The right arm of a toy robot is split lengthwise; this is the half toward the body, with the shoulder pivot. Datum: shoulder axis and the arm's seam.

- Body wall: outer face 4.5 mm inboard, receding to 11.5 by 40 below; 3.4 thick, with a 14.2 mm bore that opens in halves.
- Friction ring: 14 × 1.5 mm O-ring behind that wall, to be squeezed to about 1.2.
- Outer arm half: 12.6 mm socket on the axis; 2.8 mm holes 0.5 ahead and 14 below, and 16.9 ahead and 44.05 below. Upper arm 30 wide; elbow 4 ahead, 27.5 below; forearm 25 wide, leaning 38 degrees forward; three fingers, tips about 72 from the axis, and a thumb on this side. The seam is flat to the knuckles, 39.3 down the forearm from the elbow; beyond them it climbs outward at 42 degrees.
- Tracks: outer face 6.7 inboard, from 56 below.
- Turned by hand. Pull: 90 N, down at the upper arm or outward at the fingertips.
- 100,000 a year.

The outward pull governs: 90 N at 72 mm is 6,480 N mm at the shoulder. A split bore lets me trap a one-piece peg, so nothing can unscrew. Its neck is 14 mm with an 8 mm hollow, modulus 240 mm³, which gives 27 MPa if the neck took everything; ABS bears that. Corners at pad and flange have 0.7 mm radii.

The flange is 18.4 mm across and catches 2.1 mm all round behind the wall. It leaves 1.2 mm for the ring. A 19 mm pad bears on the wall outside.

The rest is a 1.6 mm shell with the thumb and the palm side of the fingers. A 1 mm rib runs from peg through elbow to forearm and stiffens the shell. It can't carry the pull alone: 90 N at 47 mm is 4,200 N mm at the elbow, which would put 112 MPa on a rib 15 mm deep. The cemented shell, about 20 × 15 mm there with a modulus near 260 mm³, carries it at 16 MPa. The peg's 12.4 mm root and two 2.6 mm pins enter the other half, and the seam is cemented. Moulding the neck takes two slides.

The model, in FreeCAD:

```python
"""Right arm inner.

x runs to the rear, y up and z from the seam toward the body. The shoulder axis is at x = 0, y = 110, not at the origin.
The functions draw the left arm's half, which lies at -z; the last lines mirror it.
"""

import math
import FreeCAD as App
import Part
from FreeCAD import Vector

DRAFT = 0.6
SKIN_DRAFT = 1.5
GAP, CHAMFER = 0.2, 0.3
ROUND = ((0, 0.3), (0.1, 0.68), (0.36, 0.95), (0.75, 1))
SOFT = ((0, 0.4), (0, 0.7), (0.08, 0.98), (0.4, 1))
CHEST = 43.2
SHOULDER_WALL = 3.4
SHOULDER, ARM_SEAM, ARM_WALL = (0, 110), 47.7, 1.6
UPPER_ARM = [(84, -8, 2, 5, 1.8), (86.6, -11.5, 5.4, 9, 3.2), (90, -12.9, 8.3, 10.2, 4), (95, -14, 11.5, 11.1, 4.1), (101, -14.5, 14.4, 11.6, 4.1), (107, -13.9, 16.1, 11.6, 4.1),
             (111, -12.5, 16.3, 9.9, 4.1), (115.5, -10, 15, 6.2, 4.1), (118.8, -7.5, 11.8, 3.7, 3.8), (120.5, -5, 7, 2.2, 2.6)]
ELBOW, ELBOW_LEAN, FOREARM_LEAN = (-4, 82.5), -11, -38
ELBOW_BAND = [(-6.6, -1, 6, 5, 1.5), (-5.2, -6, 8.4, 8.8, 2.8), (-3, -9.3, 9.7, 10.8, 3.5), (0, -10.4, 10.1, 11.3, 3.7), (3, -10.5, 9.4, 11, 3.6), (5.5, -9.2, 6.5, 9.4, 2.9), (7.4, -5, 3, 5, 1.5)]
FOREARM = [(-39, -7.5, -0.5, 7, 1.8), (-37.5, -10, 2.6, 11.5, 3.4), (-34, -11.3, 7, 14.2, 5.4), (-28, -11.8, 11.8, 15.4, 7.4), (-21, -11.7, 13.6, 15.8, 8.8), (-13, -10.3, 12.8, 14.2, 6.6),
           (-7, -8.6, 10.8, 11.4, 4), (-2, -7, 7.6, 8, 2.8), (3, -5, 5, 6, 2)]
UPPER_ARM_FORM = (SOFT, 0)
ELBOW_FORM = FOREARM_FORM = (ROUND, 0.08)
FINGERS = [((-10.5, -31.2), (-8.2, -44.8), 7.2, 13.4), ((-4.6, -31.6), (-0.8, -46.6), 7.6, 15.8), ((2.2, -32.6), (6, -44.6), 8, 15)]
THUMB = ((-7, -25), (-7.6, -39.1), 6.4, 7.4)
CLAW_SHAPE = ((0, 0.1, 0.8), (0.04, 0.32, 0.92), (0.18, 0.6, 1), (0.4, 0.9, 0.97), (0.62, 1, 0.86), (0.84, 0.84, 0.62), (0.96, 0.48, 0.34), (1, 0.16, 0.12))  # length, width, height
CLAW_FORM = (ROUND, 0.1)
KNUCKLES, CLAW_RISE, PALM = -39.3, 42, 2.8  # beyond the knuckles the seam climbs to the tips; the inner half closes the fingers with this depth
ARM_PIN = (-0.5, 96)
FOREARM_PIN = (0, -21)
ARM_PIN_D = 2.6
ARM_RIB = 1
PEG_D = 14
PEG_BORE = 8
PEG_FILLET = 0.7
PEG_FLANGE = 18.4
PEG_FLANGE_LONG = 2.6
RING_SQUEEZED = 1.2
PEG_PAD, PEG_ROOT, PEG_ROOT_TOP = 19, 12.4, 2.6


def placement(at, angle):
    """A place in the seam plane, turned about z."""
    return App.Placement(Vector(*at, 0), App.Rotation(Vector(0, 0, 1), angle))


def smooth(rows, count):
    """Rows at even steps, on curves that pass through the given ones and never overshoot them."""
    steps = [math.hypot(b[0] - a[0], max(abs(v - u) for u, v in zip(a[1:], b[1:]))) for a, b in zip(rows, rows[1:])]
    rates = [[(v - u) / h for u, v in zip(a, b)] for a, b, h in zip(rows, rows[1:], steps)]
    slopes = [rates[0], *([2 * p * q / (p + q) if p * q > 0 else 0 for p, q in zip(a, b)] for a, b in zip(rates, rates[1:])), rates[-1]]
    run, out = [0], []
    for step in steps:
        run.append(run[-1] + step)
    for i in range(count):
        s = run[-1] * i / (count - 1)
        k = min(sum(r <= s for r in run), len(steps)) - 1
        t, h = (s - run[k]) / steps[k], steps[k]
        out.append([(1 + 2 * t) * (1 - t) ** 2 * a + t * (1 - t) ** 2 * h * p + t * t * (3 - 2 * t) * b + t * t * (t - 1) * h * q
                    for a, b, p, q in zip(rows[k], rows[k + 1], slopes[k], slopes[k + 1])])
    return out


def hollow(rows, wall):
    """The rows of the room that a ball of the wall's radius leaves when it rolls over the inside."""
    stations = [row[0] for row in rows]

    def size(y, column):
        k = min(max(sum(station <= y for station in stations), 1), len(rows) - 1)
        a, b = rows[k - 1], rows[k]
        return a[column] + (b[column] - a[column]) * (y - a[0]) / (b[0] - a[0])

    ball = [(wall * math.sin(math.radians(a)), wall * math.cos(math.radians(a))) for a in range(-90, 91, 6)]
    first, last = stations[0] + wall, stations[-1] - wall
    places = [first + (last - first) * (1 - math.cos(math.pi * k / 60)) / 2 for k in range(61)]
    room = [[y, *(way * min(way * size(y + along, column) - across for along, across in ball) for column, way in ((1, -1), (2, 1), (3, 1)))] for y in places]
    return [row for row in room if row[3] > 0.8 and row[2] - row[1] > 2]


def cross_section(y, x0, x1, depth, corner, bow, tilt, past):
    """Half a section at station y, from x0 over the bowed face to x1. Its sides lean in by the draft; it starts past the parting."""
    middle, half, lean = (x0 + x1) / 2, (x1 - x0) / 2, math.tan(math.radians(SKIN_DRAFT))
    unit = min(depth, 0.7 * half / corner[-1][0])
    flank = [(half - inset * unit, high) for inset, high in corner]
    flank += [(flank[-1][0] * 0.6, 1), (flank[-1][0] * 0.2, 1)]
    flank = [(half, -past)] + [(x, depth * high * (1 - bow * (x / half) ** 2)) for x, high in flank]
    poles = [Vector(middle + way * x * (1 - z * min(lean / half, 0.4 / depth)), y - tilt * lean * z, -z) for way in (1, -1) for x, z in flank[::way]]
    spans = len(poles) - 3
    arch = Part.BSplineCurve()
    arch.buildFromPolesMultsKnots(poles, [4] + [1] * (spans - 1) + [4], [float(k) for k in range(spans + 1)], False, 3)
    return Part.Wire([arch.toShape(), Part.makeLine(poles[-1], poles[0])])


def sculpt(rows, form, wall=0.0, sections=22):
    """The inner half of a body, lofted along y; with a wall, the room inside it, which reaches past the parting."""
    rows = smooth(rows, 200 if wall else sections)
    rows = [[*row[:3], row[4]] for row in rows]
    if wall:
        rows = smooth(hollow(rows, wall), sections)
    arches = [cross_section(*row, *form, 2 * k / (sections - 1) - 1, wall) for k, row in enumerate(rows)]
    loft = Part.makeLoft(arches, True, False, False, 8)
    # the topmost face of the loft becomes a true plane
    faces = sorted(loft.Faces, key=lambda face: face.CenterOfMass.z)
    parting = Part.makeFace(faces.pop().OuterWire, "Part::FaceMakerBullseye")
    if parting.normalAt(0, 0).z < 0:
        parting.reverse()
    return Part.makeSolid(Part.Shell([*faces, parting]))


def seam_height(y, blend=0.0):
    """The seam of an arm is flat as far as the knuckles; a blend rounds the corner there."""
    return (KNUCKLES - y + math.hypot(KNUCKLES - y, blend)) / 2 * math.tan(math.radians(CLAW_RISE))


def under_seam():
    """What lies on the inner side of the seam of an arm, at the hand and in the forearm's frame."""
    profile = [(-20, 0), (KNUCKLES, 0), (-52, seam_height(-52)), (-120, seam_height(-52)), (-120, -40), (-20, -40), (-20, 0)]
    return Part.Face(Part.makePolygon([Vector(-100, y, z) for y, z in profile])).extrude(Vector(200, 0, 0))


def claw_place(root, tip, *_):
    return placement(root, math.degrees(math.atan2(tip[1] - root[1], tip[0] - root[0])) - 90)


def claw_rows(root, tip, wide, high):
    """The claw's back falls to the seam at its tip."""
    low = seam_height(tip[1]) + 0.5
    return [(t * math.dist(root, tip), -w * wide / 2, w * wide / 2, *2 * [low + h * (high - low)]) for t, w, h in CLAW_SHAPE]


def finger(sizes):
    """The inner half of a finger, which reaches past the seam."""
    place, sections = claw_place(*sizes), []
    for y, x0, x1, *_ in smooth(claw_rows(*sizes), 18):
        seam = seam_height(place.multVec(Vector(0, y, 0)).y, 2)
        depth = PALM * math.sqrt((x1 - x0) / sizes[2])
        sections.append(cross_section(y, x0, x1, depth, *CLAW_FORM, 0, 1.5).translated(Vector(0, 0, seam)))
    return Part.makeLoft(sections, True, False, False, 8).transformed(place.toMatrix())


def arm(wall=0.0):
    """Upper arm, elbow band, forearm and claws of the inner half of the left arm."""
    forearm = sculpt(FOREARM, FOREARM_FORM, wall)
    if not wall:
        first, second, third = [finger(sizes) for sizes in FINGERS]
        fingers = first.fuse(second).fuse(third).common(under_seam())
        forearm = fingers.fuse(forearm).removeSplitter()
    thumb = sculpt(claw_rows(*THUMB), CLAW_FORM, wall, 14).transformed(claw_place(*THUMB).toMatrix())
    forearm = forearm.fuse(thumb).removeSplitter()
    half = sculpt(UPPER_ARM, UPPER_ARM_FORM, wall)
    band = sculpt(ELBOW_BAND, ELBOW_FORM, wall, 14).transformed(placement(ELBOW, ELBOW_LEAN).toMatrix())
    half = half.fuse(band).removeSplitter()
    return half.fuse(forearm.transformed(placement(ELBOW, FOREARM_LEAN).toMatrix())).removeSplitter()


def pin(at, d, z0, z1, draft=DRAFT):
    """A round boss or core pin of diameter d at z0, which narrows toward z1 (widens, if the draft is negative)."""
    long = abs(z1 - z0)
    return Part.makeCone(d / 2, d / 2 - long * math.tan(math.radians(draft)), long, Vector(*at, z0), Vector(0, 0, z1 - z0))


def bar(x0, x1, y0, y1, z0, z1, draft=DRAFT):
    """A rib or pocket that spans x0 to x1 and y0 to y1 at z0, and narrows toward z1 (widens, if the draft is negative)."""
    lean = abs(z1 - z0) * math.tan(math.radians(draft))
    ends = []
    for z, s in ((z0, 0), (z1, lean)):
        corners = [Vector(x0 + s, y0 + s, z), Vector(x1 - s, y0 + s, z), Vector(x1 - s, y1 - s, z), Vector(x0 + s, y1 - s, z)]
        ends.append(Part.makePolygon(corners + corners[:1]))
    return Part.makeLoft(ends, True, True)


def pointed(at, d, z0, z1, point=0.5):
    """A drafted pin whose end is chamfered."""
    start = z1 - math.copysign(point, z1 - z0)
    r = d / 2 - abs(start - z0) * math.tan(math.radians(DRAFT))
    return turned([(0, z0), (d / 2, z0), (r, start), (r - 0.8 * point, z1), (0, z1)]).translated(Vector(*at, 0))


def strip(a, b, wide, z0, z1, draft=DRAFT):
    """A rib or slot from one place to another."""
    place = placement(a, math.degrees(math.atan2(b[1] - a[1], b[0] - a[0])))
    return bar(0, math.dist(a, b), -wide / 2, wide / 2, z0, z1, draft).transformed(place.toMatrix())


def turned(profile):
    """A solid of revolution about z from (radius, height) points; a triple of points is an arc."""
    runs = [[Vector(r, 0, z) for r, z in (run if isinstance(run[0], tuple) else (run,))] for run in profile]
    edges = []
    for run, following in zip(runs, runs[1:] + runs[:1]):
        if len(run) == 3:
            edges.append(Part.Arc(*run).toShape())
        if run[-1] != following[0]:
            edges.append(Part.makeLine(run[-1], following[0]))
    return Part.Face(Part.Wire(edges)).revolve(Vector(0, 0, 0), Vector(0, 0, 1), 360)


ARM_PINS = [ARM_PIN, tuple(placement(ELBOW, FOREARM_LEAN).multVec(Vector(*FOREARM_PIN, 0)))[:2]]


def spine():
    """The rib that stiffens the shell against a sideways pull, from the forearm through the elbow to the peg, cemented to that of the other half."""
    path = [SHOULDER, ARM_PINS[0], ELBOW, ARM_PINS[1]]
    return [strip(a, b, ARM_RIB, 0, -18, -DRAFT) for a, b in zip(path, path[1:])]


SHOULDER_FACE = CHEST - ARM_SEAM
PEG_NECK = SHOULDER_FACE - SHOULDER_WALL - RING_SQUEEZED


def make_peg():
    """The flanged peg of a shoulder."""
    neck, pad, flange, end, r = PEG_D / 2, PEG_PAD / 2, PEG_FLANGE / 2, PEG_NECK - PEG_FLANGE_LONG, PEG_FILLET
    mid = r * (1 - math.sqrt(0.5))
    return turned([(0, -3), (pad, -3), (pad, SHOULDER_FACE + CHAMFER), (pad - CHAMFER, SHOULDER_FACE),
                   ((neck + r, SHOULDER_FACE), (neck + mid, SHOULDER_FACE - mid), (neck, SHOULDER_FACE - r)), ((neck, PEG_NECK + r), (neck + mid, PEG_NECK + mid), (neck + r, PEG_NECK)),
                   (flange, PEG_NECK), (flange, end + 1.2), (flange - 1.2, end), (0, end)])


def make_left_arm_inner():
    room = arm(ARM_WALL)
    room = room.cut([pin(at, ARM_PIN_D + 1, 0, -12, -DRAFT) for at in ARM_PINS]).removeSplitter()
    room = room.cut(spine()).removeSplitter()
    room = room.cut(Part.makeBox(200, 220, 5, Vector(-100, -20, 0))).removeSplitter()

    half = arm().fuse(make_peg().translated(Vector(*SHOULDER, 0))).removeSplitter()
    half = half.cut(room).removeSplitter()
    half = half.fuse([pointed(at, ARM_PIN_D, 0, 3) for at in ARM_PINS]).removeSplitter()
    half = half.fuse(pointed(SHOULDER, PEG_ROOT, -3, PEG_ROOT_TOP)).removeSplitter()  # root of the peg, cemented into the outer half
    return half.cut(pin(SHOULDER, PEG_BORE + GAP, PEG_ROOT_TOP, PEG_NECK - 0.6)).removeSplitter()


shape = make_left_arm_inner()

result = shape.mirror(Vector(0, 0, 0), Vector(0, 0, 1))
Part.show(result)
```
